- Takes the drive from a small motor to the first gear of a micro servo.
- Heights in mm from the motor's front face.
- Motor shaft: 1.0 diameter, ends at 2.7. The bearing nose round it ends at 0.7.
- Mating wheel: nylon, 51 teeth, module 0.2, 20° pressure angle, 0.30 tooth thickness on the reference circle, tip radius 5.31, root radius 4.88. It lies 6.1 from the motor's axis, between heights 1.3 and 2.1.
- The motor must turn 5.67 times for each turn of the wheel.
- 2 mN m at stall, 20,500 rpm, in grease.
- The motor is fitted with this part already on it, through a hole 3.9 wide.
- 200,000 a year.

A ratio of 5.67 against 51 teeth gives nine teeth. Their tip diameter is 2.34 mm, which passes the 3.9 mm hole.

Brass pinion wire comes with its teeth already drawn. The lathe only faces, drills, reams and parts it, so no tooth is cut singly. Brass also runs well against nylon.

The bore is reamed to 0.985 mm, a press of 0.015 on the shaft, with a 0.08 mm lead-in. The root radius of 0.73 mm leaves 0.24 mm of wall round the bore. The tooth load is only 2 mN m / 0.85 mm = 2.4 N.

The pinion is 1.6 mm long, twice the wheel's face. That gives the press fit more grip and covers the wheel at both ends, wherever the pinion stops on the shaft within a few tenths.

The part in FreeCAD (millimetres):

```python
"""Motor pinion. z = 0 is its end toward the motor, 0.95 above the motor's front face."""

import FreeCAD as App
import Part
from FreeCAD import Vector
from math import acos, cos, degrees, radians, sin, tan

PINION_PRESS = 0.015
# module, teeth, pressure, thickness, tip_r, root_r
MOTOR_PINION = (0.2, 9, 20, 0.36, 1.17, 0.73)
PINION_FACE = 1.6
PINION_LEAD = 0.08
MOTOR_SHAFT_D = 1.0
PINION_BORE = MOTOR_SHAFT_D - PINION_PRESS


def polar(radius, angle, z):
    return Vector(radius * cos(radians(angle)), radius * sin(radians(angle)), z)


def gear_outline(gear, z, tooth_at):
    """Involute teeth with rounded roots; a tooth points along the angle given."""
    module, teeth, pressure, thickness, tip, root = gear
    pressure, half_pitch = radians(pressure), 180 / teeth
    base = module * teeth / 2 * cos(pressure)
    foot = root + 0.25 * module

    def half_tooth(radius):
        roll = acos(min(1, base / radius))
        return degrees(thickness / (module * teeth) + tan(pressure) - pressure - tan(roll) + roll)

    def flank(points):
        curve = Part.BSplineCurve()
        curve.interpolate(points)
        return curve.toShape()

    radii = [foot + (tip - foot) * k / 4 for k in range(5)]
    edges = []
    for middle in (tooth_at + 2 * half_pitch * k for k in range(teeth)):
        rising = [polar(r, middle - half_tooth(r), z) for r in radii]
        falling = [polar(r, middle + half_tooth(r), z) for r in reversed(radii)]
        next_foot = polar(foot, middle + 2 * half_pitch - half_tooth(foot), z)
        edges += [
            flank(rising),
            Part.LineSegment(rising[-1], falling[0]).toShape(),
            flank(falling),
            Part.Arc(falling[-1], polar(root, middle + half_pitch, z), next_foot).toShape(),
        ]
    return Part.Face(Part.Wire(edges))


def lead_in(x, y, z, diameter, size, way):
    """The cone that chamfers a hole's mouth at height z; way is +1 if the mouth looks up."""
    return Part.makeCone(diameter / 2, diameter / 2 + size, size,
                         Vector(x, y, z - way * size), Vector(0, 0, way))


pinion = gear_outline(MOTOR_PINION, 0, tooth_at=0).extrude(Vector(0, 0, PINION_FACE))
pinion = pinion.cut(Part.makeCylinder(PINION_BORE / 2, PINION_FACE))
pinion = pinion.cut(lead_in(0, 0, 0, PINION_BORE, PINION_LEAD, -1))

result = pinion
Part.show(result)
```
